- Carries a mower's wheel axle, joins the gear motor to the plastic chassis and keeps water out. 30,000 a year.
- Datum: gear motor's face, on the axle's axis; z toward the wheel, in mm.
- Gear motor: Ø42; four M3 threads on Ø37, for screws with an O-ring under the head; spigot Ø23.95, 1 high.
- Chassis: round collar, about Ø51.4, ending at z −2, with a 2.5 mm O-ring on its end. Four bosses at z −5, on 66 × 38, for 4.8 mm screws.
- Axle: Ø12, with bearings 12 × 24 × 6 at z 1 and z 14, and a seal 12 × 22 × 7 outside them.
- Wheel: its hub begins at z 29; tyre's middle at z 19.
- Loads: 124 N on the wheel, 12 N m peak torque.
- Wet grass, hosing.

Bearing seats and a motor spigot have to share one axis, and plastic would creep under them. At 30,000 a year a die casting in A380 gives the shape cheaply, and only the seats, the collar's socket and the motor's screw holes need machining.

One bore of 23.99 mm takes the motor's spigot and both bearings, all from the motor side. It ends at z 20 in a step to the 22 mm seal bore, which stops the outer bearing. The seats are therefore in line by construction. The barrel ends at z 28, 1 mm short of the hub.

The 3 mm face plate closes the collar and leaves 2 mm for the 2.5 mm O-ring, a 20% squeeze. The motor's four screw holes pass through the plate inside that ring, so their screws must seal under the head. The flange is 84 × 62 mm and 4 mm thick. Its screws sit 38 mm from the axis, so the peak torque puts 12,000 / (4 × 38) = 79 N on each. Four tapered ribs brace the barrel against the plate.

The part in CadQuery (millimetres):

```python
"""Axle housing. Bored for two 6901 bearings and a 12 x 22 x 7 seal."""

import math
import cadquery as cq

WALL = 3  # face plate, from z = 0
TIGHT = 0.01
REDUCER_SCREW_R = 18.5
DRIVE_SCREWS, FLANGE_Z, FLANGE = (66, 38), -5, (84, 62, 9)
COLLAR_D = 52
BARREL_D, BARREL_L, AXLE_BEARING_D, AXLE_BEARING_Z, SHAFT_SEAL_D = 29.6, 28, 24 - TIGHT, (1, 14), 22


def tan(degrees):
    return math.tan(math.radians(degrees))


def level(z):
    return cq.Workplane("XY", origin=(0, 0, z))


# Flange, collar and barrel
length, width, radius = FLANGE
outline = cq.Sketch().rect(length, width).vertices().fillet(radius)
housing = (
    level(FLANGE_Z).placeSketch(outline).extrude(4, taper=2)
    .union(level(FLANGE_Z + 4).circle(COLLAR_D / 2 + 4).extrude(WALL - FLANGE_Z - 4, taper=3))
    .union(level(WALL).circle(BARREL_D / 2 + 0.4).extrude(BARREL_L - WALL, taper=1.2))
)

# Four drafted ribs, 2 thick at z = 21
root = 1 + (21 - WALL) * tan(2)
rib = (
    cq.Workplane("YZ")
    .polyline([(-root, WALL), (root, WALL), (1, 21), (-1, 21)]).close()
    .extrude(30)
    .intersect(cq.Workplane("XZ").polyline([(13, WALL), (28, WALL), (13, 20)]).close().extrude(3, both=True))
)
for angle in (0, 90, 180, 270):
    housing = housing.union(rib.rotate((0, 0, 0), (0, 0, 1), angle))

# Reducer recess, bearing bore with its lead-in, and seal bore
housing = (
    housing
    .cut(level(FLANGE_Z).circle(COLLAR_D / 2 + 0.2).extrude(-FLANGE_Z))
    .cut(level(0).circle(AXLE_BEARING_D / 2).extrude(AXLE_BEARING_Z[1] + 6))
    .cut(level(10).circle(SHAFT_SEAL_D / 2).extrude(BARREL_L - 10))
    .cut(level(0).circle(AXLE_BEARING_D / 2 + 0.4).extrude(0.4, taper=45))
)

# Screw holes
housing = (
    housing
    .cut(level(FLANGE_Z).rarray(*DRIVE_SCREWS, 2, 2).circle(5.3 / 2 + 4 * tan(3)).extrude(4, taper=3))
    .cut(level(0).polarArray(REDUCER_SCREW_R, 45, 360, 4).circle(3.4 / 2).extrude(WALL))
)

result = housing
```
